Two inductive switches tell whether a welding clamp is open or closed, and they need a target that travels with the piston's fork, 1,500 a year. Taking x from the fork's cross pin, y from its middle and z from its flat top, which is 13.2 mm wide, there is an M3 thread at x 17 and an M3 set screw that stands 2 mm proud at x 27; the switch faces lie at y 4 from z 5.5 to 15.5 and sense up to 2 mm, and a wall follows at y 8. The closed switch must meet the target's front edge at x 24, the open one its rear edge at x 32.

An upright vane beside the switches does the sensing, and a foot holds it; one bend joins them. I laser-cut it from 1 mm DC01, which is magnetic and so gives the switches their full range, and zinc plate it.

The vane runs from x 24 to 32, so both its edges are working edges. It stands from y 5 to 6: 1 mm from the switches, half their range, and 2 mm from the wall. At 14.5 high it covers 9 of the switch's 10 mm.

The foot reaches forward to x 14 for the screw. The set screw at x 27 goes in through its second 3.2 mm hole and stands in it, so one screw is enough and the flag cannot turn into the switches. The inside bend radius is 1 mm.

The model, in CadQuery:

```python
"""Switch flag. Stands on the fork's top at z = 0"""

import cadquery as cq

ROD_Z = 27.5  # rod axis above the shaft
EYE_R = 8
FLAG_SCREW_X = 17
LOCK_SCREW_X = 27
SHEET = 1
BEND_R = 1
RAIL_Y = -3
SWITCH_SIZE = (14, 6, 10)
SWITCH_GAP = 1
FOOT_FROM, FOOT_TO, FOOT_Y, FOOT_R, FOOT_HOLE_D, VANE_FROM, VANE_TOP = 14, 32, -4, 3, 3.2, 24, 50
VANE_Y = RAIL_Y + SHEET + SWITCH_SIZE[1] + SWITCH_GAP


def angle_section(plane, y, reach, height):
    """A sheet bent square, in y and z: a foot on z = 0 from its heel at y to reach, and a leg to height."""
    bend_y, bend_z = y - SHEET - BEND_R, SHEET + BEND_R
    return (
        plane.moveTo(reach, 0)
        .lineTo(bend_y, 0)
        .tangentArcPoint((y, bend_z), relative=False)
        .lineTo(y, height)
        .lineTo(y - SHEET, height)
        .lineTo(y - SHEET, bend_z)
        .tangentArcPoint((bend_y, SHEET), relative=False)
        .lineTo(reach, SHEET)
        .close()
    )


vane = angle_section(
    cq.Workplane("YZ", origin=(VANE_FROM, 0, 0)), VANE_Y + SHEET, FOOT_Y, VANE_TOP - ROD_Z - EYE_R
).extrude(FOOT_TO - VANE_FROM)

foot_nose = (
    cq.Workplane("XY", origin=(FOOT_FROM, FOOT_Y, 0))
    .box(VANE_FROM - FOOT_FROM, VANE_Y - BEND_R - SHEET - FOOT_Y, SHEET, centered=False)
    .edges("|Z and <X")
    .fillet(FOOT_R)
)

flag = (
    vane.union(foot_nose)
    .copyWorkplane(cq.Workplane("XY", origin=(0, 0, SHEET)))
    .pushPoints([(FLAG_SCREW_X, 0), (LOCK_SCREW_X, 0)])  # the rod's set screw stands in the second hole and clocks the flag
    .hole(FOOT_HOLE_D)
)

result = flag
```
